A store robot's rear corners stand on swivel castors. This part carries one castor out from the side wall of the steel chassis.

Datum: the wall's outer face and the castor's swivel axis.
- The wall is 3 mm steel with a slot 30.2 wide and 3.2 high, centred on the swivel axis. The slot's lower edge is 0.1 mm below the castor plate's top.
- The swivel axis is 84 mm out from the wall. The castor plate is 60 mm square, with four M6 bolts on a 48 mm square and lock nuts above.
- The wheel touches the floor 24 mm from the swivel axis, in any direction.
- A cover curves past outside. Its inner face has a radius of 115 mm about a point 27 mm out from the wall and 40 mm ahead of the swivel.
- Worst load: 900 N upward on one wheel, which is the robot's whole weight of 785 N and about 15% more.
- Indoor floors, wet cleaning. 500 a year.

The load sits up to 84 + 24 = 108 mm from the wall, so this is a bending problem. I fold 3 mm S235 into an upward-open channel, which welds to the steel wall and needs no tool. The side flanges are 55 mm high at the wall and fall to 22 mm at 102 mm out, following the moment. At the wall the section modulus is about 4,500 mm³, so 900 × 108/4,500 gives 22 MPa.

The channel is 73 mm wide. That leaves 61 mm flat between the bends, enough for the lock nuts at 24 mm either side. At full width it would touch the curved cover 113 mm out, under 2 mm past the bolt holes, so beyond the flanges only a 60 mm tongue runs on, to 116 mm. It sees about 900 × 6/90 = 60 MPa. A 30 mm tab enters the wall's slot and sets the height for welding. Bare S235 would rust under wet cleaning, so the bracket is painted with the chassis after welding.

CAD program (build123d, mm):

```python
"""Rear castor bracket, drawn on the right wall of the chassis, the tub.

x = 0 is the robot's middle, 112 inside the wall's outer face; y = 0 is at the swivel axis; z = 0 is the floor, 100 under the castor plate's top.
"""

from build123d import *

def grid(xs, ys):
    return [(x, y) for x in xs for y in ys]


def pair(size):
    return (-size, size)


PLATE, SHEET = 3, 2  # chassis, this bracket and decks; lighter brackets and frames
CLEAR = {3: 3.4, 4: 4.5, 5: 5.5, 6: 6.6, 8: 9}
TUB_HALF = 112
BASE_Z = 241
TAB = (30, 2.5)
CASTOR_MOUNT = dict(pitch=(48, 48), bolt=6)
REAR_CASTOR = dict(CASTOR_MOUNT, d=75, w=25, h=100, plate=(60, 60, 2.5), trail=24, hub=30, axle=8, race=(48, 9), at=(196, -182), bracket=(36.5, 214), tongue=(30, 228))
FAR = 2500


def outline(points, radius=0):
    """A polygon with rounded corners."""
    points = list(points)
    if sum(a[0] * b[1] - a[1] * b[0] for a, b in zip(points, points[1:] + points[:1])) < 0:
        points.reverse()
    with BuildSketch() as sketch:
        Polygon(*points, align=None)
        if radius:
            fillet(sketch.vertices(), radius)
    return sketch.sketch


def window(x, y, radius=0):
    return outline([(x[0], y[0]), (x[1], y[0]), (x[1], y[1]), (x[0], y[1])], radius)


def drills(plane, points, diameter, depth=None):
    """Drills that enter a plane at its points, against its normal; through all without a depth."""
    lift, length = (0, depth) if depth else (FAR, 2 * FAR)
    return [Solid.make_cylinder(diameter / 2, length, Plane(plane.from_local_coords((*point, lift)), z_dir=-plane.z_dir)) for point in points]


def at_x(x):
    return Plane.YZ.offset(x)


def at_z(z):
    return Plane.XY.offset(z)


def rounded(corners):
    """A polygon from (x, y, radius)."""
    with BuildSketch() as sketch:
        add(outline([corner[:2] for corner in corners]))
        for x, y, radius in corners:
            if radius:
                fillet(sketch.vertices().sort_by_distance((x, y, 0))[0], radius)
    return sketch.sketch


def strip(points, t=SHEET, radius=None):
    """The section of a bent sheet: the points run along one face, the metal lies to their left, and the inner radius is t."""
    radius, points = radius or t, [Vector(*point) for point in points]
    ways = [(b - a).normalized() for a, b in zip(points, points[1:])]
    near, far = [], []
    for point, before, after in zip(points, ways[:1] + ways, ways + ways[-1:]):
        turn = round(before.cross(after).Z, 6)
        other = point + Vector(0, 0, 1).cross(before + after) * (t / (1 + before.dot(after)))
        near.append((point.X, point.Y, turn and radius + t * (turn > 0)))
        far.append((other.X, other.Y, turn and radius + t * (turn < 0)))
    return rounded(near + far[::-1])


def tab_span(middle, play=0):
    return [middle + s for s in pair(TAB[0] / 2 + play)]


def channel(half, z, gusset, tongue, reach):
    """A channel that stands out from the tub's right wall; its flanges rise as gussets, and its floor runs on as a tongue."""
    with BuildPart() as part:
        extrude(at_x(TUB_HALF) * strip([(-half, BASE_Z), (-half, z), (half, z), (half, BASE_Z)], PLATE), amount=200)
        extrude(Plane.XZ * outline([(0, 0), (gusset[0][0], 0), *gusset, (gusset[-1][0], 300), (0, 300)]), amount=FAR, both=True, mode=Mode.INTERSECT)
        extrude(at_z(z) * window((gusset[0][0] - 10, reach), tongue, 5), amount=PLATE)
        extrude(at_z(z) * window((TUB_HALF - TAB[1], TUB_HALF), tab_span(0)), amount=PLATE)
    return part.part


def castor_bolts(castor):
    return grid([castor["at"][0] + s for s in pair(castor["pitch"][1] / 2)], pair(castor["pitch"][0] / 2))


castor = REAR_CASTOR
half, reach = castor["bracket"]
top = castor["h"] + 2 * half - 18
with BuildPart() as bracket:
    add(channel(half, castor["h"], [(reach, castor["h"] + 22), (TUB_HALF + 25, top)], pair(castor["tongue"][0]), castor["tongue"][1]))
    split(bisect_by=at_z(top), keep=Keep.BOTTOM)
    add(drills(Plane.XY, castor_bolts(castor), CLEAR[castor["bolt"]]), mode=Mode.SUBTRACT)

result = bracket.part
```
